Joins the plus pole of one 18650 cell to the minus end of its neighbour, and gives a sensing circuit a place to tap the voltage. Datum: the minus cell's axis, at the cells' end faces.

- The cells lie side by side, 20 mm apart, with their end faces level. The plus pole is 7.4 mm across and stands 0.4 mm proud of its can, which is live at the other pole; a 0.25 mm paper ring covers the rim.
- The sensing circuit lies across the cell tops, its upper face 9.4 mm above the axis. It has a slot of 2.6 x 0.6 mm straight above the axis, to be soldered.
- Housing roof: 10.4 mm above the axis.
- Current: 11.1 A for two minutes, with under 30 C of rise.
- Joined to the cells without heating them through.
- 40,000 a year, two to a pack.

At 11.1 A the metal matters most. Copper strip of 0.3 x 8 mm has 2.4 mm2, so 4.6 A/mm2, and warms about 13 C in two minutes even with no cooling. Pure nickel of the same size would warm about 45 C. I take copper, nickel plated, and laser weld it to the cells, which keeps the heat local.

The strip is 28 mm long and covers the whole plus pole. It is flat, since the end faces are level.

A tab 2 mm wide rises from the minus end through the circuit's slot. It stands 0.5 mm above the circuit for the solder and stays 0.5 mm below the roof. It carries only a sensing current, so it can be narrow.

A plain die blanks the piece in one stroke. Its outer corners are rounded to 2 mm so that they don't cut the paper.

CAD program (CadQuery, mm):

```python
"""Bridge."""

import cadquery as cq

CELL_D = 18.4
CELL_PITCH = 20
CELL_Z = 11.7
CELL_TOP = CELL_Z + CELL_D / 2
STRIP_T = 0.3
STRIP_W = 8
TAP_W, TAP_TOP = 2, CELL_TOP + 0.7
HALF = STRIP_W / 2
BRIDGE = [(-HALF, -HALF), (CELL_PITCH + HALF, -HALF), (CELL_PITCH + HALF, HALF), (TAP_W / 2, HALF),
          (TAP_W / 2, TAP_TOP - CELL_Z), (-TAP_W / 2, TAP_TOP - CELL_Z), (-TAP_W / 2, HALF), (-HALF, HALF)]

result = (
    cq.Workplane("XY")
    .polyline(BRIDGE)
    .close()
    .extrude(STRIP_T)
    .edges("|Z")
    .edges(cq.selectors.BoxSelector((-TAP_W, 0, 0), (TAP_W, TAP_TOP, STRIP_T)))
    .fillet(0.5)
    .edges("|Z and (<X or >X)")
    .fillet(2)
)
```
